Sixteen M8 cap screws at a robot's elbow need a cover against chips and knocks. They hold a gear case in a round housing, on a 172 mm circle, and their 13 mm heads stand 2 mm proud of the housing's machined face. From that face, which is the datum, the case's steel nose, 150 mm in diameter, reaches out 16 mm. The upper arm turns past at 20 mm, and a urethane-sleeved stop on it sweeps everything outside a 198 mm circle. The cover carries no load, must come off for service without disturbing the gear case, and can only be held on the nose. 400 a year.

A loose cover round a steel nose needs little strength, so I turn it from thick 6061 tube. The bore is 150.2 mm and slides over the nose by hand.

The back is hollowed to 187 mm in diameter, up to 3 mm from the housing's face. That clears the screw heads by 1 mm, both above and outside. The rim round them is 192 mm across, 3 mm inside the path of the stop, and ends 0.5 mm in front of the housing's face.

The front is level with the nose's end at 16 mm, which leaves 4 mm to the turning arm. The last 6 mm step down to 164 mm in diameter. There the wall is 6.9 mm thick, right for one short M3 set screw that bears on the nose. Through the full 192 mm it would need a hole 21 mm long.

The part in CadQuery (millimetres):

```python
"""J3 ring. The housing's machined face is at z = 74, and z points out toward the upper arm."""

import cadquery as cq

LEAD_IN = 0.5
J3_REDUCER_NOSE = 150
ELBOW_NEAR = -74
RING_SET = 87

start, step, top = -ELBOW_NEAR + 0.5, 84, 90
flange_r, neck_r = 192 / 2, 164 / 2
recess_r, recess_top = 187 / 2, 77
bore_r = (J3_REDUCER_NOSE + 0.2) / 2

# A stepped round piece about z, with its edges chamfered: (radius, z)
ring = (
    cq.Workplane("XZ")
    .polyline([
        (flange_r - LEAD_IN, start),
        (flange_r, start + LEAD_IN),
        (flange_r, step - LEAD_IN),
        (flange_r - LEAD_IN, step),
        (neck_r, step),
        (neck_r, top - LEAD_IN),
        (neck_r - LEAD_IN, top),
        (bore_r + LEAD_IN, top),
        (bore_r, top - LEAD_IN),
        (bore_r, recess_top + LEAD_IN),
        (bore_r + LEAD_IN, recess_top),
        (recess_r, recess_top),
        (recess_r, start + LEAD_IN),
        (recess_r + LEAD_IN, start),
    ])
    .close()
    .revolve(360, (0, 0), (0, 1))
)

# Set screw
set_screw = (
    cq.Workplane("YZ", origin=(-neck_r - 0.2, 0, RING_SET))
    .circle(3 / 2)
    .extrude(7.2 + 0.2)
)

result = ring.cut(set_screw)
```
